This wheel takes the drive from a servo motor's pinion and passes it to a smaller pinion on its own axis. Heights in mm from the lower face of that gear pair.

- Driving pinion: brass, 11 teeth, module 0.4, 20°, profile shift +0.4, axis 13 mm away, from height -0.6 to 1.7.
- Needed ratio: close to 4.9:1.
- Driven pinion: steel, with a stub 1.2 long at its lower end. The stub has 12 teeth of module 0.4, shift +0.4, turned down to 5.2 across. It is the wheel's only support and must not slip.
- Another wheel turns above, from height 1.6.
- Tooth load 10 N at stall; about 2,160 rpm; greased.
- Keep it light.
- 20,000 a year.

At 13 mm and module 0.4 the pair shares 65 teeth, so the wheel gets 54, with -0.4 shift to keep the centre distance standard. The teeth see about 10 / (1.2 x 0.4 x 0.4) = 52 MPa in bending, far below what 7075-T6 bears. Steel would add some 2 g for nothing.

The wheel is a plain disc 1.2 mm thick, as long as the stub, and it leaves 0.4 mm below the wheel above. Its hole is broached to the stub's toothed outline and 0.04 mm tight. Twelve teeth then carry the torque: 0.1 N m at 2.4 mm is 42 N, or 10 MPa on their flanks. A round press fit would rely on friction over 1.2 mm.

The teeth are hobbed with the blank held on that hole, so they run true to the pinion. The lower edge stays square for the collet; the upper one is broken.

CAD program (CadQuery, mm):

```python
"""First wheel."""

import math
import cadquery as cq

MESH_1, MESH_2 = (0.4, 11, 54), (0.4, 12, 53)
SHIFT, PRESSURE_ANGLE = 0.4, 20  # pinions +, wheels -
BACKLASH, FAST_BACKLASH = 0.014, 0.055  # off each gear; more off the first two wheels, which turn fast
KEYED_PRESS = 0.04
EDGE = 0.15
FIRST_WHEEL_T = 1.2
STUB_1 = 5.2


def polar(r, angle):
    return (r * math.cos(math.radians(angle)), r * math.sin(math.radians(angle)))


class Gear:
    """An involute spur gear with a tooth on +x."""

    def __init__(self, module, teeth, shift, backlash=BACKLASH):
        self.module, self.teeth, self.shift, self.backlash = module, teeth, shift, backlash
        self.pitch = module * teeth / 2
        self.base = self.pitch * math.cos(math.radians(PRESSURE_ANGLE))
        self.tip = self.pitch + module * (1 + shift)
        self.root = self.pitch - module * (1.25 - shift)

    def half(self, r):
        """Half the angle that a tooth spans at radius r."""
        pressure, there = math.radians(PRESSURE_ANGLE), math.acos(min(1, self.base / r))
        thickness = self.module * (math.pi / 2 + 2 * self.shift * math.tan(pressure)) - self.backlash
        return math.degrees(thickness / (2 * self.pitch) + math.tan(pressure) - pressure - math.tan(there) + there)

    def outline(self):
        foot, top, step = max(self.base, self.root + 0.35 * self.module), self.tip + 0.05 * self.module, 360 / self.teeth
        middle = (foot + top) / 2
        plan = cq.Workplane("XY").moveTo(*polar(foot, -self.half(foot)))
        for a in (k * step for k in range(self.teeth)):
            plan = (
                plan.threePointArc(polar(middle, a - self.half(middle)), polar(top, a - self.half(top)))
                .lineTo(*polar(top, a + self.half(top)))
                .threePointArc(polar(middle, a + self.half(middle)), polar(foot, a + self.half(foot)))
                .threePointArc(polar(self.root, a + step / 2), polar(foot, a + step - self.half(foot)))
            )
        return plan.close()

    def socket(self, stub_d):
        """Corners of the broached hole that grips this pinion's stub."""
        low, high = self.root + 0.55 * self.module, (stub_d - KEYED_PRESS) / 2
        flank = [(r, self.half(r)) for r in (low, high)]
        tooth = [(r, -a) for r, a in flank] + [(high, 0)] + flank[::-1]
        return [polar(r, k * 360 / self.teeth + a) for k in range(self.teeth) for r, a in tooth]


FIRST_WHEEL = Gear(MESH_1[0], MESH_1[2], -SHIFT, FAST_BACKLASH)
FIRST_PINION = Gear(MESH_2[0], MESH_2[1], SHIFT)

# the collet grips its plain edge
blank = cq.Workplane("XY").circle(FIRST_WHEEL.tip).extrude(FIRST_WHEEL_T).faces(">Z").edges().chamfer(EDGE)
teeth = FIRST_WHEEL.outline().extrude(FIRST_WHEEL_T)
socket = cq.Workplane("XY").polyline(FIRST_PINION.socket(STUB_1)).close().extrude(FIRST_WHEEL_T)

result = blank.intersect(teeth).cut(socket)
```
